This blade cuts a groove 5.3 mm wide and 9.7 mm deep in a board's edge, in a wooden hand plane. Distances run up the bed from the cutting edge.

- The bed stands at 55°. The mortise is 8 mm wide and ends 102 mm up.
- A steel ridge on the bed's centre line, from 6 to 36 mm, stands 1 mm proud, with a 0.6 mm crest and 45° flanks. It must centre the blade.
- A breast 10.5° steeper than the bed starts 10 mm ahead of it at the running surface. A 7.6 mm wide wedge with a 12.1° taper fills the space between blade and breast.
- The cut pushes back with 120 N.
- Users set the blade with a hammer on its upper end and sharpen it on oilstones. It must allow 10 mm of grinding back.
- Quantity: 400 a year.

O1 tool steel hardens well and still sharpens on oilstones. The blank is laser cut from annealed plate, milled, hardened over its first 40 mm and then ground. The rest stays soft, so the hammer doesn't chip it.

The bit is 5.3 mm wide at the face and relieved 1° per flank, so it doesn't bind. Above 45 mm it widens to a 7.6 mm tang, which leaves 0.2 mm per side in the mortise.

A V in the back takes the ridge's flanks. It runs 60 mm up the blade; the ridge ends at 36 mm, so 24 mm can be ground away. The V's root is rounded to 0.5 mm against cracks in the quench.

The blade thins from 7 mm to 2 mm over 181 mm. This 1.6° makes up the difference between the breast's angle and the wedge's, and a blade pushed up by the cut tightens itself. The bevel is 27°.

The part in FreeCAD (millimetres):

```python
"""Grooving iron."""

from math import radians, sqrt, tan

import FreeCAD as App
import Part
from FreeCAD import Vector

GROOVE_W = 5.3
MORTISE_W = 8
RIDGE_H, RIDGE_LAND = 1, 0.6
GROOVE_IRON_L, GROOVE_IRON_T = 181, 7
TOP_T, BEVEL = 2, 27
RELIEF = 1  # the flanks fall away behind the edge, so that they don't bind in the cut
BIT_L, FLARE_L = 45, 8  # the grooving bit widens to its tang inside the mortise
VEE_DEPTH = RIDGE_H + RIDGE_LAND / 2  # the wedge presses both flanks of the V on the ridge
VEE_L, VEE_RUN_OUT = 60, 10
VEE_ROOT_R, VEE_ROOT_Z = 0.5, 0.85  # a round root, against cracks in the quench
GROOVE_TANG_W = MORTISE_W - 0.4  # free enough for the ridge to centre the bit
TANG_X = 115  # the tang is parallel so far, right through the mortise
TANG_TOP_W, TANG_R = 5, 2


def polygon_face(points):
    return Part.Face(Part.makePolygon(points + points[:1]))


def iron_side():
    """An iron from the side: bevel down, and thinner toward the top."""
    heel = GROOVE_IRON_T / tan(radians(BEVEL))
    return polygon_face([
        Vector(0, 0, GROOVE_IRON_T),
        Vector(heel, 0, 0),
        Vector(GROOVE_IRON_L, 0, 0),
        Vector(GROOVE_IRON_L, 0, TOP_T),
    ])


def grooving_iron_blank():
    bit, tang = GROOVE_W / 2, GROOVE_TANG_W / 2
    half = [(0, bit), (BIT_L, bit), (BIT_L + FLARE_L, tang), (TANG_X, tang), (GROOVE_IRON_L, TANG_TOP_W / 2)]
    outline = [Vector(x, -y, 0) for x, y in half] + [Vector(x, y, 0) for x, y in half[::-1]]
    blank = polygon_face(outline).extrude(Vector(0, 0, GROOVE_IRON_T))
    corners = [
        e for e in blank.Edges
        if e.BoundBox.XMin > GROOVE_IRON_L - 0.01 and e.BoundBox.ZLength > GROOVE_IRON_T / 2
    ]
    return blank.makeFillet(TANG_R, corners)


# relieved flanks of the bit
relief = polygon_face([
    Vector(0, GROOVE_W / 2 - GROOVE_IRON_T * tan(radians(RELIEF)), 0),
    Vector(0, GROOVE_TANG_W / 2, 0),
    Vector(0, GROOVE_TANG_W / 2, GROOVE_IRON_T),
    Vector(0, GROOVE_W / 2, GROOVE_IRON_T),
]).extrude(Vector(BIT_L, 0, 0))

# V for the steel ridge on the bed; the V runs out inside the mortise
root_drop = VEE_DEPTH - VEE_ROOT_Z
root_y = (root_drop + sqrt(2 * VEE_ROOT_R**2 - root_drop**2)) / 2  # where the round root meets the flanks
root_start = Vector(0, root_y, VEE_DEPTH - root_y)
root_end = Vector(0, -root_y, VEE_DEPTH - root_y)
flanks = Part.makePolygon([
    root_end,
    Vector(0, -VEE_DEPTH, 0),
    Vector(0, 0, -VEE_DEPTH),
    Vector(0, VEE_DEPTH, 0),
    root_start,
])
root = Part.Arc(root_start, Vector(0, 0, VEE_ROOT_Z + VEE_ROOT_R), root_end).toShape()
vee_profile = Part.Face(Part.Wire(flanks.Edges + [root]))
vee = vee_profile.extrude(Vector(VEE_L, 0, 0))
run_out = vee_profile.translated(Vector(VEE_L, 0, 0)).extrude(Vector(2 * VEE_RUN_OUT, 0, -2 * VEE_DEPTH))

side = iron_side().translated(Vector(0, -GROOVE_TANG_W, 0)).extrude(Vector(0, 2 * GROOVE_TANG_W, 0))

result = (
    grooving_iron_blank()
    .common(side)
    .cut(relief)
    .cut(relief.mirror(Vector(0, 0, 0), Vector(0, 1, 0)))
    .cut(vee)
    .cut(run_out)
    .removeSplitter()
)
Part.show(result)
```
